This is the main member of the upper link in a parallelogram lifting arm. Lengths are from the turret pivot, along the link.

- Pivot bosses, 63.8 mm across, cross it at 0 and 1400 and are welded in. A 49.8 mm boss crosses at 220.
- Two lugs, 12 thick and 58 apart, are welded underneath at 1050, where an air cylinder pushes.
- Bending peaks at 2 kNm beside the lugs; the pull along the link reaches 31 kN between turret and lugs.
- One 8 mm and three 6 mm air tubes run inside. They enter at 400 and leave at 1220 on the same side, through grommets for 40 mm holes.
- The link swings ±32.5°. A plate stands 80 behind the turret pivot, another 85 beyond the far one. Bars pass 90 below its axis.
- Painted, indoors; 40 a year.

A closed round tube carries the bending, resists twist when the operator pushes sideways, and hides the air lines. I take S355 tube, 114 × 6, sawn to 1500 mm. Its section modulus is 52 cm³, so 2 kNm gives 38 MPa; 31 kN over 2036 mm² adds 15.

The ends run 50 past each pivot. That leaves 18 mm of tube beyond the 64 mm boss holes for the weld. The tube's corner then swings on a radius of √(50² + 57²) = 76 mm, inside the 80 and 85 available.

All holes are cut with hole saws in one jig. The boss holes go through both walls, so each boss is welded on two sides. The two 40 mm hose holes go through one wall only and lie at mid-height, where bending stress is nil; one such hole costs about 1% of the stiffness.

CAD program (CadQuery, mm):

```python
"""Upper tube."""

import cadquery as cq

LINK = 1400
LINK_D = 114
LINK_WALL = 6
LINK_OVER = 50
BOSS_D = 64
STOP_X = 220
STOP_BOSS_D = 50
LINK_INLET_X, LINK_OUTLET_X, HOSE_HOLE = 400, 1220, 40  # both holes lie on the link's neutral axis

boss_holes = (
    cq.Workplane("XZ")
    .pushPoints([(0, 0), (LINK, 0)])
    .circle(BOSS_D / 2)
    .extrude(LINK_D, both=True)
)
stop_hole = cq.Workplane("XZ").center(STOP_X, 0).circle(STOP_BOSS_D / 2).extrude(LINK_D, both=True)
hose_holes = (
    cq.Workplane("XZ", origin=(0, -LINK_D / 2, 0))
    .pushPoints([(LINK_INLET_X, 0), (LINK_OUTLET_X, 0)])
    .circle(HOSE_HOLE / 2)
    .extrude(-15)
)

tube = (
    cq.Workplane("YZ", origin=(-LINK_OVER, 0, 0))
    .circle(LINK_D / 2)
    .circle(LINK_D / 2 - LINK_WALL)
    .extrude(LINK + 2 * LINK_OVER)
    .cut(boss_holes)
    .cut(stop_hole)
    .cut(hose_holes)
)

result = tube
```
